- 60,000 a year, two for each pool cleaner.
- Covers two screws on the side of the head and gives it a coloured badge. It goes on by a push and never needs to come off.
- Datum: centre of the recess floor, x along the long axis.
- Recess: 86.5 x 32.5 mm oval, in two housings that meet at x = 0.
- Screw heads: 6.6 mm across, 2.9 mm high, at x = ±12.
- Four slots through the floor at x = ±20, each 7.8 mm long in x, from 5.85 to 8.05 mm either side of the long axis. The floor is 2.6 mm thick there.
- Free depth under the recess floor: 6 mm from its face.
- Chlorinated water, sun, and knocks against the pool wall.

Snapping on once and holding for good asks for a tough, springy plastic, so this is a PP moulding. The grade is UV-stabilised, as plain PP turns brittle in the sun.

The cover is a shallow dome, 86 x 32 mm and 5.6 mm high, with a 1.8 mm wall. Its inside clears the screw heads. The oval has 0.25 mm of play all round in the recess.

Four hooks, 7 mm wide, stand under it, one pair for each housing, so the insert also bridges the seam. They are 1 mm thick in the slots and 1.6 mm above. Each barb overhangs its slot's edge by 0.55 mm. The hook bends over about 5 mm from the dome to the catch, so the strain is about 1.5 × 1.6 × 0.55 / 5² = 5 %. That is high even for PP and a single snap, and is to be tested. The catch face slopes only 0.25 mm over its 0.6 mm, so the insert doesn't work loose. Slides from the long sides of the mould form the notches above the barbs.

The part in CadQuery (millimetres):

```python
"""Oval insert. It hides two screws. One pair of its hooks snaps in ahead of the seam, the other behind it. It stays on: the cleaner is serviced from below."""

import math
import cadquery as cq

DRAFT = 1
CHEEK_IN, CHEEK_DRAFT = 37.3, 0.6  # underside of the recess floor at x = 0, from the cleaner's middle plane, and its slope in degrees
OVAL_A = 43
OVAL_B = 16
OVAL_Y = 39.7  # face of the recess floor, from the same plane
OVAL_EDGE = 1.8
OVAL_CROWN = 3.8
OVAL_WALL = 1.8
HOOK_U, HOOK_V, HOOK_W, HOOK_T, HOOK_BARB, HOOK_RAMP, HOOK_NOSE = 20, 8, 7, 1, 0.6, 0.25, 2.2


def lean(depth, angle=DRAFT):
    return depth * math.tan(math.radians(angle))


def cheek_in(distance):
    return CHEEK_IN - lean(distance, CHEEK_DRAFT)


def oval_dome(inset):
    spread = 1.15
    high = OVAL_CROWN / (1 - math.sqrt(1 - spread ** -2))
    stretch = cq.Matrix([
        [OVAL_A * spread, 0, 0, 0],
        [0, OVAL_B * spread, 0, 0],
        [0, 0, high, 0],
        [0, 0, 0, 1],
    ])
    ball = cq.Workplane("XY").sphere(1).rotate((0, 0, 0), (0, 1, 0), 90)
    body = cq.Workplane(obj=ball.val().transformGeometry(stretch))
    sides = (
        cq.Workplane("XY")
        .ellipse(OVAL_A - inset, OVAL_B - inset)
        .workplane(offset=10)
        .ellipse(OVAL_A - inset - lean(10, 2), OVAL_B - inset - lean(10, 2))
        .loft()
    )
    return body.translate((0, 0, OVAL_EDGE + OVAL_CROWN - high - inset)).intersect(sides)


CATCH = cheek_in(HOOK_U) - OVAL_Y

back, barb, top = HOOK_V - HOOK_T, HOOK_V + HOOK_BARB, OVAL_EDGE + OVAL_CROWN - OVAL_WALL - 0.6
hooks = (
    cq.Workplane("YZ", origin=(HOOK_U, 0, 0))
    .polyline([
        (back - 0.1, top), (back, CATCH - HOOK_NOSE), (HOOK_V - 0.2, CATCH - HOOK_NOSE), (barb, CATCH - HOOK_RAMP - 0.3), (barb, CATCH - HOOK_RAMP),
        (HOOK_V, CATCH), (HOOK_V, 0), (barb, 0), (barb + 0.1, top),
    ])
    .close()
    .extrude(HOOK_W / 2, both=True)
    .mirror("XZ", union=True)
    .mirror("YZ", union=True)
)

result = oval_dome(0).cut(oval_dome(OVAL_WALL)).union(hooks)
```
